A slim lathe toolholder closes an ER16 collet with this nut, and must also draw the collet out again when undone. Positions are in front of (+) or behind (-) the holder's front face.

- Holder: M19 x 1 thread from 0 to -9.9, then a 17.6 mm neck; a 19.05 mm shank starts at -13.
- Collet at first touch: face at +10.3; head cone 30 degrees a side, growing to a 17 mm rim at +6.3; behind the rim, a groove 2.7 wide with a 13.8 mm floor.
- Closing by 1 mm on diameter moves the collet back 3.6 mm. The nut must not bottom before that.
- 10 mm tools pass through the front.
- Stock claw wrench for a 22 mm nut: six claws, 4 mm wide, 2.4 mm deep at the face, tapering at 20 degrees.
- 17 Nm tightening, about 6.3 kN on the collet; coolant all round.
- At most 25 mm across; 3,000 a year.

The cone tries to burst the nut with about 1.7 kN of hoop pull, and under a slot only some 9 mm² resists it: 190 MPa. I choose 42CrMo4, turned from bar, hardened, ground on the cone and thinly nickel-plated against coolant.

The 30 degree cone opens from 13.3 mm into a recess for the rim. Behind it a lip, 1 mm thick, is bored 16.7 mm and 0.85 mm off centre. A tilted collet clicks past it, and the high side then reaches 1.0 mm under the rim to pull it out. The lip stays free in the groove through the whole closing travel and ends 0.6 mm short of the holder.

At 18 mm long, the nut has about six threads engaged at first touch. The slot floors follow the claws' 20 degree taper; level floors of the same length at 2.4 mm would break into the recess.

The model, in build123d:

```python
"""Nut. Its front face is at z = 0, the thread toward -z; at first touch the holder's front face is at z = -10.7."""

from math import radians, sqrt, tan
from build123d import *

NOSE_D, NOSE_PITCH = 19, 1  # ER16 mini thread M19 x 1
NUT_D = 22
NUT_L = 18
FACE_CHAMFER = 0.6
REAR_CHAMFER = 0.4
OPENING_D = 13.3
OPENING_L = 1.2
SLOTS, SLOT_W, SLOT_DEPTH, SLOT_ANGLE = 6, 4, 2.4, 20  # for an ER16 mini claw wrench
SLOT_CHAMFER = 0.25
CONE_ANGLE = 30  # ISO 15488 (DIN 6499) ER16 pressure cone
RECESS_W = 1  # takes the collet's rim
LIP_AT, LIP_T = 4.7, 1  # lies free in the collet's groove over its whole 1 mm of collapse
LIP_D, LIP_OFFSET = 16.7, 0.85  # off-centre extraction lip; a collet of 17 to 17.2 clicks through it
RELIEF_D, RELIEF_W = 19.2, 2
EDGE_BREAK = 0.2  # at the opening and the thread


def slope(angle):
    return tan(radians(angle))


CORE_D = NOSE_D - NOSE_PITCH
RECESS_AT = LIP_AT - RECESS_W
CONE_D = OPENING_D + 2 * (RECESS_AT - OPENING_L) * slope(CONE_ANGLE)
LIP_END = LIP_AT + LIP_T
SLOT_FLOOR = NUT_D / 2 - SLOT_DEPTH
SLOT_L = SLOT_DEPTH / slope(SLOT_ANGLE)
SLOT_EDGE = sqrt(NUT_D**2 - SLOT_W**2) / 2

with BuildPart() as slot:
    # One wrench slot: flanks with broken edges, over a floor that rises toward the rear
    with BuildSketch():
        with Locations((SLOT_FLOOR, 0)):
            Rectangle(2 * SLOT_DEPTH, SLOT_W, align=(Align.MIN, Align.CENTER))
        with Locations((SLOT_EDGE - SLOT_CHAMFER + SLOT_W / 2, 0)):
            RegularPolygon(SLOT_W, 4)
    extrude(amount=-SLOT_L)
    split(bisect_by=Plane((SLOT_FLOOR, 0, 0), z_dir=(1, 0, slope(SLOT_ANGLE))))
with BuildPart() as nut:
    with BuildSketch():
        Circle(NUT_D / 2)
    extrude(amount=-NUT_L)
    chamfer(nut.edges().sort_by(Axis.Z)[-1], FACE_CHAMFER)
    chamfer(nut.edges().sort_by(Axis.Z)[0], REAR_CHAMFER)
    # Opening, pressure cone and recess in front of the lip; relief and thread behind it
    with BuildSketch(Plane.XZ):
        Polygon((0, 0), (0, -LIP_AT), (CORE_D / 2, -LIP_AT), (CORE_D / 2, -RECESS_AT), (CONE_D / 2, -RECESS_AT),
                (OPENING_D / 2, -OPENING_L), (OPENING_D / 2, -EDGE_BREAK), (OPENING_D / 2 + EDGE_BREAK, 0), align=None)
        with Locations((0, -LIP_END)):
            Rectangle(RELIEF_D / 2, RELIEF_W, align=(Align.MIN, Align.MAX))
    revolve(axis=Axis.Z, mode=Mode.SUBTRACT)
    with Locations(Plane.YX.offset(NUT_L)):
        CounterSinkHole(NOSE_D / 2, NOSE_D / 2 + EDGE_BREAK, NUT_L - LIP_END, 90)
    # Extraction lip
    with BuildSketch(Plane.XY.offset(-LIP_AT)):
        with Locations((LIP_OFFSET, 0)):
            Circle(LIP_D / 2)
    extrude(amount=-LIP_T, mode=Mode.SUBTRACT)
    with PolarLocations(0, SLOTS):
        add(slot.part, mode=Mode.SUBTRACT)

result = nut.part
```
